A clinician sets a knee damper's resistance by turning a screwed needle with a 4 mm hexagon key. This part shows the setting and keeps the needle from being screwed right out.

Datum: the needle's axis on the damper's flat rear face, seen from behind.
- Needle: M8 x 0.75 in the face; flat end 7.2 mm across, with an index dot 2.8 mm from its centre. It may rise to the face and no further.
- Stopping load: 1 N m on the key, or about 600 N of thrust.
- Two M2 threads: 3 mm left and 6.1 mm up; 3 mm right and 6.1 mm down.
- Room: 6.4 mm to the left, where a round solenoid stands; 6.8 mm right, 10.8 mm up, 9.2 mm down.
- Marks must survive sweat and cleaning.
- 1,500 a year.

Needle and screws settle this one. The needle's end is 7.2 mm across, so a 6.6 mm hole catches it by 0.3 mm all round and still shows the index dot and passes the key.

600 N pushes midway between the two screws, so each takes 300 N, about 145 MPa in an M2 thread. A screw on one side only would be pried out. The plate is 2 mm thick so that it doesn't bow between them.

At 12.2 x 18.4 mm with 2 mm corners it clears the solenoid by 0.3 mm. Ten ticks stand on a 4.6 mm radius, just outside the hole, where the dot can be read against them. They are engraved, since print would wear off.

It is a flat piece, so it is laser-cut from 304 sheet and engraved on the same machine. Tumbling takes off the burr, and passivation guards against sweat.

The model, in build123d:

```python
"""Stance bezel. The dial of the stance needle, which it keeps from being screwed out."""

from build123d import *

Z = Vector(0, 0, 1)
SIDES = (-1, 1)
DOWNWARD = (Align.CENTER, Align.CENTER, Align.MAX)
BLOCK_FLOOR = -55.5
VALVE_Y = 7.2
VALVE_Z = BLOCK_FLOOR + 5.2
BEZEL_T, BEZEL_HOLE, BEZEL_SCREWS = 2, 6.6, [(3 * s - VALVE_Y, VALVE_Z + 6.1 * s) for s in SIDES]  # the needle pushes midway between them
TICKS = 10
TICK_L = 1.6


def bezel_plan():
    with BuildSketch() as plan:
        RectangleRounded(12.2, 18.4, 2)
        Circle(BEZEL_HOLE / 2, mode=Mode.SUBTRACT)
        with Locations(*((-VALVE_Y - y, z - VALVE_Z) for y, z in BEZEL_SCREWS)):
            Circle(2.2 / 2, mode=Mode.SUBTRACT)
    return plan.sketch


BEZEL_TICK_R = 4.6

with BuildPart() as bezel:
    extrude(bezel_plan(), BEZEL_T, dir=Z)
    with Locations((0, 0, BEZEL_T)), PolarLocations(BEZEL_TICK_R, TICKS):
        Box(TICK_L, 0.2, 0.3, align=DOWNWARD, mode=Mode.SUBTRACT)

result = bezel.part
```
